Two plates lie inside and on a busway slot, and this part hangs from them to clamp a tap-off box. Measure from the underside of the lower plate. That plate is 3.42 mm thick and the upper one 3.04 mm; both have 10.2 mm holes, and the part must centre them and be joined permanently from above.

Going down, the box's tab begins at 1.58 mm and is 3.04 mm thick. Then come a 2.4 mm washer, a 3.2 mm split washer and an 11.1 mm high 1/2-13 UNC nut. The nut is backed off three turns to release the box and must stay on. It pulls 1.5 kN, or 11.8 kN if badly overtightened. Make 3,000 a year for dry indoor use.

A joint made from above suggests a weld, so the stud is S235, turned from 12.7 mm bright bar and zinc plated after welding.

Its top is a spigot 10 mm in diameter and 4.42 mm long. It passes through the lower plate and 1 mm into the upper one, which centres both and leaves room above it for a plug weld. The shoulder sets the height of the plates.

Below the shoulder the stud is 35 mm long. The tightened nut ends at 1.58 + 3.04 + 2.4 + 3.2 + 11.1 = 21.3 mm, which leaves 13.7 mm. Three turns back use 5.9 mm, so the nut stays fully on its thread. A 1.3 mm chamfer helps it start.

At 11.8 kN the spigot, the thinnest section at 78.5 mm², sees 150 MPa, under the steel's yield of 235.

CAD program (FreeCAD, mm):

```python
"""Hanger stud. Origin: its shoulder, under the lower plate (the guide)."""

import FreeCAD as App
import Part
from FreeCAD import Vector

GUIDE_T = 3.42
STUD_D = 12.7
STUD_L = 35
STUD_CHAMFER = 1.3
SPIGOT_D = 10
SPIGOT_L = GUIDE_T + 1

# half section in the XZ plane, turned about Z
profile = Part.makePolygon([
    Vector(0, 0, -STUD_L),
    Vector(STUD_D / 2 - STUD_CHAMFER, 0, -STUD_L),
    Vector(STUD_D / 2, 0, -STUD_L + STUD_CHAMFER),
    Vector(STUD_D / 2, 0, 0),
    Vector(SPIGOT_D / 2, 0, 0),
    Vector(SPIGOT_D / 2, 0, SPIGOT_L),
    Vector(0, 0, SPIGOT_L),
    Vector(0, 0, -STUD_L),
])
result = Part.Face(profile).revolve(Vector(0, 0, 0), Vector(0, 0, 1), 360)
Part.show(result)
```
